On a spraying drone, this half-clamp grips a 25 mm carbon boom tube and is also the anchor for two hanging pillars. Taking the tube's axis as datum, the opposite half brings two M3 screws, 32 mm apart, which reach 6.5 mm past the axis; the pillars, 5 mm in diameter, seat 15.5 mm from the axis on the same two lines, each with an M3 stud. A sideways knock of 30 N on the spray head pries one stud out with about 1.2 kN. The parts live in chemical mist, and 480 are needed a year.

Screws come from one side and studs from the other on the same lines, so each hole is tapped M3 right through, 15 mm long. The screw fills the first 6 mm. The stud goes 6 mm in from the outside, two diameters of thread for the 1.2 kN, and 3 mm stays free between their ends.

The profile is a half ring, 3 mm thick over the tube, between two posts 7 mm wide that rise to the pillars' seat at 15.5 mm. This leaves 2 mm of metal each side of the thread across the clamp. The face stops 0.5 mm short of the axis, so the screws squeeze the tube before the halves can meet.

All of this is one flat outline. It is laser-cut from 6.35 mm 6061 plate, then drilled and tapped in a jig and anodised.

The part in build123d (millimetres):

```python
"""Clamp base. The half that is tapped through: the clamp's screws enter from one side, the pillars' studs from the other."""

from build123d import *

TUBE_D = 25
CLAMP_W, CLAMP_H, CLAMP_T = 39, 15.5, 6.35  # the height counts from the tube's axis
CLAMP_GAP, CLAMP_POST, CLAMP_SCOOP = 1, 7, 1.7
BOLT_SPAN = 32


def clamp_blank():
    """Half a ring between two bolt posts; a pair stands CLAMP_GAP apart, so that the bolts squeeze the tube."""
    with BuildPart() as clamp:
        with BuildSketch() as outline:
            Circle(CLAMP_H)
            with GridLocations(CLAMP_W - CLAMP_POST, 0, 2, 1):
                Rectangle(CLAMP_POST, 2 * CLAMP_H)
            fillet([v for v in outline.vertices() if 0 < v.Y < CLAMP_H - 1], CLAMP_SCOOP)
            Circle(TUBE_D / 2, mode=Mode.SUBTRACT)
            split(bisect_by=Plane.XZ.offset(-CLAMP_GAP / 2), keep=Keep.BOTTOM)
        extrude(amount=CLAMP_T / 2, both=True)
    return clamp.part


with BuildPart() as clamp:
    add(clamp_blank())
    with Locations(Plane.XZ), GridLocations(BOLT_SPAN, 0, 2, 1):  # M3
        Hole(1.5)

result = clamp.part
```
